**Job:** the driving pulley of an exercise cycle, turned by the cranks. It drives a 60 mm pulley on the flywheel through a six-rib PK belt (3.56 mm pitch). The flywheel should turn 3.5 to 4 times as fast as the cranks.

**Datum:** the inboard face of the crank flange, outboard positive.

- The flange has a 39.9 mm spigot reaching 4 mm inboard, and six M6 threads on a 66 mm circle, open to the inboard side.
- The belt's centre plane is at +5.25 mm.
- Torque up to 200 N m; the belt pulls 950 N a run.
- Room: 120 mm radius, from -8 to +25 mm, less three things. The bearing shell, 54.7 mm across, ends at -6 mm. Two guard screw heads at 71 mm radius stand to -5 mm. The outer guard is dished, from +25 mm at 65 mm radius to +10 mm at its 79 mm hole.
- The belt must not climb off toward the outer guard.
- Indoors, enclosed.
- 4,000 a year.

A ratio near 3.7 with the 60 mm pulley asks for 230 mm. Turned from solid, that means a 3.4 kg aluminium blank, most of it cut away. At 4,000 a year a die casting in A380 is the better start, with only the grooves and the bore turned.

The casting wants even walls. The web is 3 mm thick and the pad at the flange 4 mm. Six ribs, 3 mm wide and 6 mm high, stiffen the web out to the rim.

The rim is 5.5 mm thick and the grooves are 3.4 mm deep. The rim's inside flares by only 1 mm for draft, because more would thin the wall under the outermost groove, which keeps about 1.5 mm.

Outboard of the grooves a 7 mm lip stands 1.5 mm proud. It keeps the belt on and gives the lathe something to hold. A 40 mm bore centres the pulley on the spigot. Six 6.6 mm holes take the screws, each sharing 200 / 0.033 / 6 = 1,010 N.

The model, in OpenSCAD:

```openscad
// Large pulley. z runs outboard, and the brief's datum, the flange's inboard face, is at z = 31 (FLANGE_Z).

$fn = 96;
TURNED_FN = 192;  // facets of the large turned faces
eps = 0.01;

COLLAR_TOP = 27;
FLANGE_Z = 31;
SPIGOT_D = 40;
PULLEY_PCD = 66;
PULLEY_BOLTS = 6;
PULLEY_D = 230;
PULLEY_W = 22.5;
PULLEY_RIM = 5.5;
PULLEY_PAD = 78;
PULLEY_WEB = 3;
PULLEY_RIBS = 6;
LIP = 7;
RIM_FLARE = 1;
PULLEY_TOP = 47.5;
BELT_Z = PULLEY_TOP - PULLEY_W / 2;

// belt section PK, ISO 9982
RIBS = 6;
RIB_PITCH = 3.56;
RIB_DEPTH = 3.4;
RIB_ROOT = 0.7;
RIB_ANGLE = 40;

function unit(v) = v / norm(v);

// Arc of radius r that rounds the corner b on the way from a to c.
function fillet(a, b, c, r, steps = 8) =
    let (
        u = unit(a - b),
        v = unit(c - b),
        half = acos(u * v) / 2,
        centre = b + unit(u + v) * r / sin(half),
        first = b + u * r / tan(half) - centre,
        start = atan2(first[1], first[0]),
        sweep = -sign(cross(u, v)) * (180 - 2 * half)
    )
    [for (i = [0:steps]) centre + r * [cos(start + sweep * i / steps), sin(start + sweep * i / steps)]];

// A body of revolution about z from its (r, z) corners.
module turned(points) {
    rotate_extrude($fn = TURNED_FN) polygon(points);
}

// A rib of the web, along x, with rounded ends and drafted sides.
module rib(length, width, height, taper) {
    hull()
        for (way = [-1, 1])
            translate([way * (length - width) / 2, 0, -eps])
                cylinder(
                    h = height + eps,
                    r1 = width / 2 + eps * tan(taper),
                    r2 = width / 2 - height * tan(taper)
                );
}

// The large pulley before its grooves and screw holes are cut, with rim and bore at finished size.
// The die casting itself needs stock on both. The lathe holds it by the lip.
module pulley_casting() {
    r = PULLEY_D / 2;
    low = PULLEY_TOP - PULLEY_W;
    top = PULLEY_TOP + LIP;
    slope = tan(2);
    web = FLANGE_Z - PULLEY_WEB;
    inside = r - PULLEY_RIM;
    eye = SPIGOT_D / 2;

    pad_foot = [PULLEY_PAD / 2 + 3, web];
    rim_low = [inside + (web - low) * slope, low];
    rim_top = [inside + RIM_FLARE, top];
    eye_top = [eye, FLANGE_Z];

    turned(concat(
        [[eye, COLLAR_TOP], [PULLEY_PAD / 2, COLLAR_TOP], pad_foot],
        fillet(pad_foot, [inside, web], rim_low, 1),
        [rim_low, [r, low], [r, PULLEY_TOP], [r + 1.5, PULLEY_TOP], [r + 1.5 - LIP * slope, top], rim_top],
        fillet(rim_top, [inside, FLANGE_Z], eye_top, 1),
        [eye_top]
    ));

    for (i = [0:PULLEY_RIBS - 1])
        rotate(30 + i * 360 / PULLEY_RIBS)
            translate([(PULLEY_PAD / 2 + 4 + inside + 3) / 2, 0, FLANGE_Z])
                rib(inside + 3 - PULLEY_PAD / 2 - 4, 3, 6, 4);
}

module grooves() {
    r = PULLEY_D / 2;
    root = RIB_ROOT / 2;
    mouth = root + (RIB_DEPTH + eps) * tan(RIB_ANGLE / 2);

    for (k = [0:RIBS - 1])
        translate([0, 0, BELT_Z + (k - (RIBS - 1) / 2) * RIB_PITCH])
            turned([[r - RIB_DEPTH, -root], [r + eps, -mouth], [r + eps, mouth], [r - RIB_DEPTH, root]]);
}

module bolt_holes() {
    for (i = [0:PULLEY_BOLTS - 1])
        rotate(i * 360 / PULLEY_BOLTS)
            translate([PULLEY_PCD / 2, 0, COLLAR_TOP - eps])
                cylinder(h = FLANGE_Z - COLLAR_TOP + 3 + eps, d = 6.6);
}

module pulley() {
    difference() {
        pulley_casting();
        grooves();
        bolt_holes();
    }
}

pulley();
```
